Design the part that a finger presses on the back of a robot hand. It passes the press to a switch on a circuit board deep inside.

All depths are measured inward from the outer face of the surrounding bezel.
- Bezel: round bore of 9.24 mm; its lip ends at 1.3 mm, and behind it a space 14.8 mm across is free.
- Switch: plunger 3.5 mm across, top at 10.4 mm, stroke 0.25 mm, 2.6 N.
- Return spring: 5 mm outside, 4.4 mm inside; it stands on the switch body at 11.9 mm and works at 9.5 mm length.
- Board, shell and key together may stray 0.3 mm in depth; the switch must never be held down.
- The key lies flush at rest and cannot fall out.
- Indoor use, 1,000 a year.

The key has to bridge 10 mm of depth, stay captive and leave the switch free at rest. I mould it in polycarbonate, which is tough enough for a thin stem; the shape is round and releases along its axis.

The face is 9 mm across, 0.12 mm clear of the bore all round. Behind the lip a flange of 11.2 mm overlaps it by about 1 mm, so the spring holds the face flush and the key cannot come out. The flange ends at 2.4 mm, which gives the spring its 9.5 mm. A boss of 4.1 mm, tapering to 3.8, centres the spring from inside.

The stem ends at 10.0 mm. That leaves 0.4 mm over the plunger, more than the 0.3 mm of stray, and makes the full press 0.65 mm. The stem tapers from 2.3 to 2 mm for release, and its root is rounded by 0.5 mm.

The part in build123d (millimetres):

```python
"""Button key."""

from build123d import *

BOARD_T = 1
KEY_D = 9
BEZEL_Y = -20.6
PLATE_BACK = -4.2
BOARD_Y = PLATE_BACK
SWITCH_H = 5
KEY_GAP = 0.4
KEY_RIM = 2.4


def front(y=0):
    """Sketch in (x, z); extrudes toward -Y."""
    return Plane.XZ.offset(-y)


def outline(plane, *corners):
    """A polygon; a third number rounds that corner."""
    if sum(a[0] * b[1] - a[1] * b[0] for a, b in zip(corners, corners[1:] + corners[:1])) < 0:
        corners = corners[::-1]
    with BuildSketch(plane) as sketch:
        Polygon(*[c[:2] for c in corners], align=None)
        for u, v, r in (c for c in corners if len(c) == 3):
            fillet(sketch.vertices().sort_by_distance((u, v, 0))[0], r)
    return sketch.sketch


reach = BOARD_Y - BOARD_T - SWITCH_H - KEY_GAP - BEZEL_Y
with BuildPart() as key:
    revolve(outline(front(), (0, 0), (KEY_D / 2, 0, 0.3), (KEY_D / 2, 1.3), (5.6, 1.3), (5.6, KEY_RIM), (2.05, KEY_RIM), (1.9, KEY_RIM + 0.8),
                    (1.15, KEY_RIM + 0.8, 0.5), (1, reach), (0, reach)), Axis.Z)

result = key.part
```
